The leg joins a tool box's carrying grip to its pivot. Four per box make 160,000 a year.

Datum: the pivot's centre, on the face where the leg lies against a flat link.

- Pivot: a 6 mm rivet shoulder, on which the leg turns freely through about 170°.
- Grip: a tube with a 14 mm bore, its axis 110 mm above the pivot and square to the link's face. Its open end is 27 mm inboard of the datum. The leg enters it and is fixed there for good, through an opening on top of the tube.
- The end of a lid stands 0.5 mm inboard of the datum face, from 16 mm above the pivot upward. The lid's rivet head, 39 mm from the pivot, stands 1.8 mm outboard of that face, and the leg swings over it.

Lifting hard pulls the leg with 147 N along the line from pivot to grip level. It must not take a set. Hands touch it, so it needs safe edges. The finish is 0.06 mm of powder paint.

The pull runs through the pivot, but the grip starts 27 mm to the side, so bending governs: 147 N x 27.6 mm = 4.1 Nm at the tube's mouth. A flat strip of 1.2 mm sheet would see over 800 MPa. Curled to a half-round channel, 13.8 mm across, the same strip has a modulus of about 24 mm³ and sees 169 MPa. A load test must confirm that DC01 takes this without set.

The channel also fits the bore, with 0.2 mm of play. Its back lies on the bottom and its open side faces up, so a spot-welding electrode can reach in from above. The tail is 25 mm long.

At the pivot the leg is flat, 18 mm wide with a round end, to lie on the link. Above that it slants outward by 11°, clear of the lid and its rivet head, while the channel forms over 36 mm; then a bow of 34 mm radius turns it into the grip.

It is blanked with coined edges, pressed, and pierced last, so that forming cannot distort the 6.4 mm eye.

CAD program (FreeCAD, mm):

```python
"""Handle leg. Its origin is the middle of the eye, on the face that lies on the link."""

from math import cos, radians, sin

import FreeCAD as App
import Part
from FreeCAD import Vector

LENGTH = 430
BOSS_H = 1
LINK_T = 2
GRIP_D, GRIP_L, HANDLE_R = 16, 382, 110
GRIP_WALL = 1
LEG_T, LEG_R, LEG_SPLAY, LEG_CURL = 1.2, 34, 11, 88  # sheet, bow radius, outward slant, half the channel's arc
EYE_W, EYE_FLAT, KINK_R, LEG_FADE = 18, 9, 20, 36  # the eye's width; above it: flat, kink, then the run from flat to channel
LEG_TAIL, TAIL_PLAY = 25, 0.2  # inside the grip
BORE_R = GRIP_D / 2 - GRIP_WALL
LEG_ARC = radians(LEG_CURL) * (2 * BORE_R - TAIL_PLAY - LEG_T)  # the channel's width, laid flat, between its rounded edges
EYE_D = 6.4
EYE_X = LENGTH / 2 + BOSS_H + LINK_T


def leg_arc(curl):
    """The strip widens from the eye as it curls."""
    return LEG_ARC - (LEG_ARC + LEG_T - EYE_W) * (1 - curl / LEG_CURL)


def leg_section(plane, curl):
    """The leg's strip, each half curled by that angle; its back touches the origin."""

    def point(x, y):
        return plane.multVec(Vector(x, y, 0))

    t = LEG_T / 2
    if curl:
        r = leg_arc(curl) / 2 / radians(curl)
        s, c = sin(radians(curl)), cos(radians(curl))
        mid = r + t
        outer_x, outer_y = (r + t) * s, mid - (r + t) * c
        inner_x, inner_y = (r - t) * s, mid - (r - t) * c
        tip_x, tip_y = r * s + t * c, mid - r * c + t * s
        curves = [
            Part.Arc(point(-outer_x, outer_y), point(0, 0), point(outer_x, outer_y)),
            Part.Arc(point(outer_x, outer_y), point(tip_x, tip_y), point(inner_x, inner_y)),
            Part.Arc(point(inner_x, inner_y), point(0, LEG_T), point(-inner_x, inner_y)),
            Part.Arc(point(-inner_x, inner_y), point(-tip_x, tip_y), point(-outer_x, outer_y)),
        ]
    else:
        w = EYE_W / 2 - t
        curves = [
            Part.LineSegment(point(-w, 0), point(w, 0)),
            Part.Arc(point(w, 0), point(w + t, t), point(w, LEG_T)),
            Part.LineSegment(point(w, LEG_T), point(-w, LEG_T)),
            Part.Arc(point(-w, LEG_T), point(-w - t, t), point(-w, 0)),
        ]
    return Part.Wire([curve.toShape() for curve in curves])


def across(at, heading):
    x_dir = Vector(0, -1, 0)
    return App.Placement(at, App.Rotation(x_dir, heading.cross(x_dir), heading, "ZXY"))


def leg_strip():
    """A section run along the leg's back: flat at the eye, curling up the slant, a channel round the bow."""
    splay = radians(LEG_SPLAY)
    slant = (HANDLE_R - BORE_R - EYE_FLAT - KINK_R * sin(splay) - LEG_R * (1 + sin(splay))) / cos(splay)
    start = Vector(KINK_R * (1 - cos(splay)), 0, EYE_FLAT + KINK_R * sin(splay))
    way = Vector(sin(splay), 0, cos(splay))
    rise, turn = start + way * LEG_FADE, start + way * slant
    up = Vector(0, 0, 1)

    flat = Part.Face(leg_section(across(Vector(0, 0, 0), up), 0)).extrude(up * EYE_FLAT)
    kink = Part.Face(leg_section(across(Vector(0, 0, EYE_FLAT), up), 0)).revolve(
        Vector(KINK_R, 0, EYE_FLAT), Vector(0, 1, 0), LEG_SPLAY
    )
    fade = Part.makeLoft(
        [
            leg_section(across(start + way * (LEG_FADE * k / 6), way), LEG_CURL * sin(radians(15 * k)))
            for k in range(7)
        ],
        True,
        False,
        False,
        8,
    )

    channel = Part.Face(leg_section(across(rise, way), LEG_CURL)).extrude(turn - rise)
    bow_mid = turn + Vector(-cos(splay), 0, sin(splay)) * LEG_R
    bow = Part.Face(leg_section(across(turn, way), LEG_CURL)).revolve(bow_mid, Vector(0, -1, 0), 90 + LEG_SPLAY)
    bow_end = bow_mid + up * LEG_R
    tail_end = Vector(GRIP_L / 2 - LEG_TAIL - EYE_X, 0, HANDLE_R - BORE_R)
    tail = Part.Face(leg_section(across(bow_end, Vector(-1, 0, 0)), LEG_CURL)).extrude(tail_end - bow_end)

    return flat.multiFuse([kink, fade, channel, bow, tail])


eye_edge = EYE_W / 2 - LEG_T / 2
eye_profile = Part.Wire(
    [
        Part.LineSegment(Vector(0, 0, 0), Vector(0, -eye_edge, 0)).toShape(),
        Part.Arc(Vector(0, -eye_edge, 0), Vector(LEG_T / 2, -EYE_W / 2, 0), Vector(LEG_T, -eye_edge, 0)).toShape(),
        Part.LineSegment(Vector(LEG_T, -eye_edge, 0), Vector(LEG_T, 0, 0)).toShape(),
        Part.LineSegment(Vector(LEG_T, 0, 0), Vector(0, 0, 0)).toShape(),
    ]
)
eye = Part.Face(eye_profile).revolve(Vector(0, 0, 0), Vector(1, 0, 0), 180)
hole = Part.makeCylinder(EYE_D / 2, 4 * LEG_T, Vector(-2 * LEG_T, 0, 0), Vector(1, 0, 0))
leg = eye.fuse(leg_strip()).cut(hole).removeSplitter()

result = leg
Part.show(result)
```
